- Houses a robot wheel's gears and swings 26° as its suspension arm.
- Datum: swing axis; x to the wheel axle, y up, z outward from the motor's front face.
- Motor on the swing axis, behind z = 0: 24.4 mm across, 6.4 mm boss, two M3 screws 17 mm apart.
- Gears between z = 3.2 and 13: 2 mm pins at x = 11, 25 and 41.8; the axle gear at x = 60.2 has 14.2 mm radius.
- Axle bearings, 13 by 5 mm: z = −2 to 3 and −8 to −3.
- Cover on z = 15; screws at (4, ±16), (33, ±17.4), (66, ±17.4).
- Chassis saddle: 28.8 mm bore, z = −22.5 to −20; its outer face takes side thrust.
- Spring: 21 N, 27.5 mm from the axis at 106°, z = 13.5. A switch is worked at 24.7 mm, z = 5 to 12.
- Lower stop: about 300 N, 23 mm from the axis.
- Upper stop: a fixed rib bears on top of the screw lug at (66, 17.4), 3.2 mm above the screw's centre, z = 7 to 15.
- Wheel load 14 N. 100,000 yearly.

Gears, bearings and suspension share one piece, so their centres cannot shift against each other. Glass-filled nylon, injection moulded, is stiff enough for that. The case is an open box with 2 mm walls, and its inside leaves 1 mm round the axle gear.

A sleeve, 28.8 mm outside and 23 mm long, surrounds the motor and turns in the saddle. Two ribs beside it end just short of the saddle's face and take the side thrust. A boss holds the bearings, pressed in from both ends against a shoulder.

The lever is 7 mm wide and 3 mm thick. The spring alone bends it little: 21 × 12.7 / (3 × 7² / 6) = 11 MPa. The stop's blow is the real load. It acts 8 mm above the case wall and would give about 100 MPa in a plain 7 mm lever, near the limit of damp nylon. So the foot flares into the wall in front, and a web ties it to a screw lug behind. A 3 mm peg on the lever works the switch.

The model, in FreeCAD:

```python
"""Left gear case. The wheel's suspension arm: it swings on its motor sleeve and carries the spring's lever, whose peg works the drop switch."""

import FreeCAD as App
import Part
from FreeCAD import Vector
from math import acos, atan2, cos, degrees, radians, sin, tan

DRAFT = 0.6
WALL = 2.0
SKIN = 2.2  # walls that show
PLAY = 0.2
PILOT = 2.0
BOSS_D = 6.0
LEAD_IN = 0.4
WHEEL_W = 17
TRACK = 230
WHEEL_STAGES = [(0.5, 12, 32), (0.5, 15, 41), (0.6, 14, 42), (0.8, 12, 34)]  # module, pinion, wheel
WHEEL_SHAFTS = [0]
for m, a, b in WHEEL_STAGES:
    WHEEL_SHAFTS.append(WHEEL_SHAFTS[-1] + m * (a + b) / 2)
ARM = WHEEL_SHAFTS[-1]
ARM_TILT = 4
CASE_X, CASE_H = TRACK / 2 + WHEEL_W / 2 + 1, 15
GEAR_Z = (3.2, 13)
PIN_D = 2
WHEEL_CASE = [(0, 12.8), (ARM, 15.2)]  # circles round which the inside wall runs
WHEEL_LUGS = [(x, s * y) for x, y in ((4, 16), (33, 17.4), (66, 17.4)) for s in (-1, 1)]
WHEEL_MOTOR = (24.4, 31, 6.4, 2, 17, 3)  # 370 size: can, length, boss, shaft, screw spacing, screw
SLEEVE_D = 28.8
SLEEVE_L = 23
THRUST_R = 17.5
THRUST_RIBS = (0, -35)
THRUST_PLAY = 0.1
LEVER, LEVER_W, LEVER_T, LEVER_LEAN, LEVER_HOLE = 27.5, 7, 3, 12, 2.4
LEVER_WEB, LEVER_FILLET, LEVER_FLARE = 19.5, 4, 18  # the lever's foot: height and round of the web behind it, slant of its front
AXLE_BEARING, AXLE_BEARING_Z = (6, 13, 5, 8.2), (-2, -8)  # 686: bore, outside, width, inner ring
WELL_X = (104.5, 142.5)
DROP_PEG_R, DROP_PEG = 24.7, (3, 7)
SIDES = (-1, 1)
ORIGIN = (0, 0)


def taut_band(circles, more=0, z=0):
    """The wire that a taut band makes round two circles (x, radius) on the x axis, at height z."""
    (x0, r0), (x1, r1) = [(x, r + more) for x, r in circles]
    turn = acos((r0 - r1) / (x1 - x0))
    ax, ay = x0 + r0 * cos(turn), r0 * sin(turn)
    bx, by = x1 + r1 * cos(turn), r1 * sin(turn)
    return Part.Wire([
        Part.LineSegment(Vector(ax, ay, z), Vector(bx, by, z)).toShape(),
        Part.Arc(Vector(bx, by, z), Vector(x1 + r1, 0, z), Vector(bx, -by, z)).toShape(),
        Part.LineSegment(Vector(bx, -by, z), Vector(ax, -ay, z)).toShape(),
        Part.Arc(Vector(ax, -ay, z), Vector(x0 - r0, 0, z), Vector(ax, ay, z)).toShape(),
    ])


def prism(circles, more, start, end, lean=DRAFT):
    """The band round the circles as a solid from start to end; its sides lean in by lean degrees."""
    inset = abs(end - start) * tan(radians(lean))
    return Part.makeLoft([taut_band(circles, more, start), taut_band(circles, more - inset, end)], True, True)


def slab(u0, u1, v0, v1, start, end, lean=DRAFT):
    wires = []
    for z, i in ((start, 0), (end, abs(end - start) * tan(radians(lean)))):
        corners = [(u0 + i, v0 + i), (u1 - i, v0 + i), (u1 - i, v1 - i), (u0 + i, v1 - i), (u0 + i, v0 + i)]
        wires.append(Part.makePolygon([Vector(x, y, z) for x, y in corners]))
    return Part.makeLoft(wires, True, True)


def peg(at, d, start, end, lean=DRAFT):
    tip = d / 2 - abs(end - start) * tan(radians(lean))
    way = Vector(0, 0, 1 if end > start else -1)
    return Part.makeCone(d / 2, tip, abs(end - start), Vector(at[0], at[1], start), way)


def bore(at, d, start, end):
    return Part.makeCylinder(d / 2, abs(end - start), Vector(at[0], at[1], min(start, end)))


def led_bore(at, d, mouth, floor, chamfer=LEAD_IN):
    """A bore with a lead-in at its mouth."""
    way = 1 if floor > mouth else -1
    lead = Part.makeCone(d / 2 + chamfer, d / 2, chamfer, Vector(at[0], at[1], mouth), Vector(0, 0, way))
    return lead.fuse(bore(at, d, mouth + way * chamfer, floor))


def polar(r, angle, at=ORIGIN):
    return at[0] + r * cos(radians(angle)), at[1] + r * sin(radians(angle))


def gear_case(circles, lugs, pins, motor):
    """The open box of a spur gear train, with pads for its pins, lugs for its cover and the motor's holes."""
    grip = CASE_H - 7
    case = prism(circles, WALL, CASE_H, 0).multiFuse([peg(at, BOSS_D + 0.4, CASE_H, 0) for at in lugs]).removeSplitter()
    case = case.cut(prism(circles, 0, CASE_H, WALL))
    case = case.multiFuse([peg((x, 0), 5.4, WALL, GEAR_Z[0] - PLAY) for x in pins]).removeSplitter()
    for x in pins:
        case = case.cut(bore((x, 0), PIN_D - 0.02, 1, GEAR_Z[0]))
    for at in lugs:
        case = case.cut(bore(at, PILOT, grip, CASE_H))
        case = case.cut(peg(at, 2.6, grip, 0, -DRAFT))
    case = case.cut(led_bore(ORIGIN, motor[2] + 0.1, 0, WALL, 0.3))
    for s in SIDES:
        case = case.cut(bore((0, s * motor[4] / 2), motor[5] + 0.3, 0, WALL))
    return case


LEVER_EYE, LEVER_PEG = [polar(r, 90 + ARM_TILT + LEVER_LEAN) for r in (LEVER, DROP_PEG_R)]


def sleeve_room():
    return peg(ORIGIN, WHEEL_MOTOR[0] + PLAY, 0, -SLEEVE_L, -DRAFT)


def lever():
    """The lever is also the arm's lower stop: its foot flares into the wall in front, and a web ties it to the screw lug behind."""
    way, half, lug = 90 + ARM_TILT + LEVER_LEAN, LEVER_W / 2, WHEEL_LUGS[1]
    rear, front = polar(half, way - 90, LEVER_EYE), polar(half, way + 90 - LEVER_FLARE, LEVER_EYE)
    toe, heel = polar(-LEVER, way - LEVER_FLARE, front), polar(BOSS_D / 2, degrees(atan2(lug[1], lug[0])), lug)
    web = polar(LEVER_WEB - LEVER, way, rear)
    z = CASE_H - LEVER_T
    up = Vector(0, 0, LEVER_T)
    points = [Vector(x, y, z) for x, y in (LEVER_EYE, front, toe, ORIGIN, heel, web, rear, LEVER_EYE)]
    body = Part.Face(Part.makePolygon(points)).extrude(up)
    corner = Vector(web[0], web[1], z + LEVER_T / 2)
    body = body.makeFillet(LEVER_FILLET, [e for e in body.Edges if e.CenterOfMass.distanceToPoint(corner) < 0.01])
    body = body.fuse(bore(LEVER_EYE, LEVER_W, z, CASE_H)).removeSplitter()
    body = body.cut(Part.Face(taut_band(WHEEL_CASE, WALL / 2, z)).extrude(up))
    return body.cut(bore(lug, BOSS_D - 1, z, CASE_H))


axle, (_, outside, width, _), (inner_z, outer_z) = (ARM, 0), AXLE_BEARING, AXLE_BEARING_Z
part = gear_case(WHEEL_CASE, WHEEL_LUGS, WHEEL_SHAFTS[1:-1], WHEEL_MOTOR)
part = part.fuse(peg(ORIGIN, SLEEVE_D, 0, -SLEEVE_L)).removeSplitter()
# two ribs end just short of the chassis saddle's outer face, and take the side thrust
rib = slab(SLEEVE_D / 2 - 1, THRUST_R, -0.9, 0.9, 0, WELL_X[0] + THRUST_PLAY - CASE_X)
part = part.multiFuse([rib.rotated(Vector(0, 0, 0), Vector(0, 0, 1), a) for a in THRUST_RIBS]).removeSplitter()
part = part.cut(sleeve_room())
part = part.fuse(lever()).removeSplitter()
part = part.fuse(peg(LEVER_PEG, DROP_PEG[0], CASE_H - LEVER_T, CASE_H - LEVER_T - DROP_PEG[1]))
part = part.fuse(peg(axle, outside + 2 * SKIN, 0, outer_z))
part = part.fuse(peg(axle, outside + 2 * SKIN, WALL, inner_z + width)).removeSplitter()
part = part.cut(led_bore(axle, outside - 0.08, inner_z + width, inner_z))
part = part.cut(led_bore(axle, outside - 0.08, outer_z, outer_z + width))
part = part.cut(bore(axle, outside - 2.4, outer_z, inner_z))
part = part.cut(bore(LEVER_EYE, LEVER_HOLE, 0, CASE_H))

result = part.removeSplitter()
Part.show(result)
```
